Please design the door through which a technician reaches a robot's battery. It also presents the charging contacts to the station.

It fills an opening 201 mm wide at the back of a round base cover, from 160 to 270 mm above the floor. That cover is 3 mm white ABS, vacuum formed: outside radius 270 at the foot, 268 at height 252, then curving in to a flat top flange whose inner edge is at radius 249. The door must continue its surface. A dark trim strip, outside radius 266.7, is cemented inside the door's lower edge, up to height 170.

Behind the door, on the centre line, two M4 threads stand at heights 178 and 224. Two charging contacts with 10 mm shanks sit at height 200, 10° each side of the centre line, square to the surface. An infrared receiver, 12 mm in diameter, sits 17° to one side at height 224. The station presses both contacts evenly. Expect daily wiping; 300 a year.

The door has to match a curved cover in radius, draft and corner. The surest way is to form it on that cover's own tool and rout a segment out of the forming. It then costs no tool, and at 3 mm ABS its colour and thickness match too.

I cut it 200 mm wide, which leaves 0.5 mm at each side. It keeps its strip of top flange, so the upper edge is stiff and the base's top stays closed.

Two 4.5 mm holes on the centre line take the M4 screws; two are enough, because the contacts press evenly either side of them. The contact holes are 10.2 mm and the receiver's 12.2 mm, 0.1 mm clear all round. All three are drilled square to the leaning surface, so the flanges lean with it. But they are flat and the door is round: a contact's 26 mm flange touches along an upright line and stands 0.3 mm off at each side. Fill that gap with sealant, or the daily wiping leaves liquid in it.

The part in CadQuery (millimetres):

```python
"""Battery door, where it stands on the robot: z = 0 is the floor and +y the back. Bearings count from the front, so 180 is the door's centre line."""

import math
import cadquery as cq

CLEAR = {3: 3.4, 4: 4.5, 5: 5.5, 6: 6.6, 8: 9}  # ISO 273 medium
WALL = 3  # of every formed cover
BASE_R = 270
BAND_Z = (121, 160)
SLOT_Z = (270, 299)  # the first is the height of the base cover's flat top
SHELL_LINE = [(270.3, 146), (268, 252, 50), (263, SLOT_Z[0], 5), (0, SLOT_Z[0])]
SHELL_HOLE_R = 249
CONTACT_Z, CONTACT_BEARINGS = 200, (170, 190)  # charging contacts
DOOR_W = 200
DOOR_SCREW_Z = (178, 224)
DOCK_EYE, DOCK_EYE_AT = (12, 16), (163, 224)  # infrared docking receiver: diameter, length; bearing, height
CONTACT_SHANK = (10, 13)


def radial(bearing, radius, z, across=0):
    """A place on an upright round wall: its z points outward and its y upward."""
    return cq.Location((0, 0, 0), (0, 0, 1), bearing) * cq.Location((across, -radius, z), (1, 0, 0), 90)


def radius_at(line, z):
    """The radius of a cover on the straight part of its line."""
    a, b = next((a, b) for a, b in zip(line, line[1:]) if a[1] < z <= b[1])
    return a[0] + (b[0] - a[0]) * (z - a[1]) / (b[1] - a[1])


def beside(line, gap):
    """The line that runs gap to the left of an open line; its corner radii follow."""
    ways = [cq.Vector(b[0] - a[0], b[1] - a[1], 0).normalized() for a, b in zip(line, line[1:])]
    out = []
    for point, a, b in zip(line, ways[:1] + ways, ways + ways[-1:]):
        shift = cq.Vector(-a.y - b.y, a.x + b.x, 0) * (gap / (1 + a.dot(b)))
        corner = [point[2] - math.copysign(1, a.cross(b).z) * gap] if len(point) > 2 else []
        out.append((point[0] + shift.x, point[1] + shift.y, *corner))
    return out


def figure(points):
    """A sketch through (x, y) or (x, y, corner radius)."""
    sketch = cq.Sketch().polygon([p[:2] for p in points + points[:1]])
    for p in points:
        if len(p) > 2:
            corner = cq.selectors.NearestToPointSelector((p[0], p[1], 0))
            sketch = sketch.reset().vertices(corner).fillet(p[2])
    return sketch.reset()


def wall(line, thickness):
    """The section of a wall that lies to the left of a line."""
    return figure(line + beside(line, thickness)[::-1])


def drilled(body, places, d):
    """Holes through the wall along each place's z."""
    for place in places:
        body = body.cut(cq.Workplane(cq.Plane(place)).circle(d / 2).extrude(WALL + 1, both=True))
    return body


def on_shell(bearing, z):
    lean = math.degrees(math.atan2(SHELL_LINE[0][0] - SHELL_LINE[1][0], SHELL_LINE[1][1] - SHELL_LINE[0][1]))
    return radial(bearing, radius_at(SHELL_LINE, z), z) * cq.Location((0, 0, 0), (1, 0, 0), -lean)


def contact_places():
    return [on_shell(a, CONTACT_Z) for a in CONTACT_BEARINGS]


def door_screws():
    return [radial(180, radius_at(SHELL_LINE, z), z) for z in DOOR_SCREW_Z]


def shell_ring():
    shell = cq.Workplane("XZ").placeSketch(wall(SHELL_LINE, WALL)).revolve(360, (0, 0, 0), (0, 1, 0))
    return shell.cut(cq.Workplane("XY").circle(SHELL_HOLE_R).extrude(2 * SLOT_Z[0]))


door = shell_ring().intersect(
    cq.Workplane("XY", origin=(0, 0, BAND_Z[1])).box(DOOR_W, 2 * BASE_R, 2 * SLOT_Z[0], centered=(True, False, False))
)
door = drilled(door, door_screws(), CLEAR[4])
door = drilled(door, contact_places(), CONTACT_SHANK[0] + 0.2)
door = drilled(door, [on_shell(*DOCK_EYE_AT)], DOCK_EYE[0] + 0.2)

result = door
```
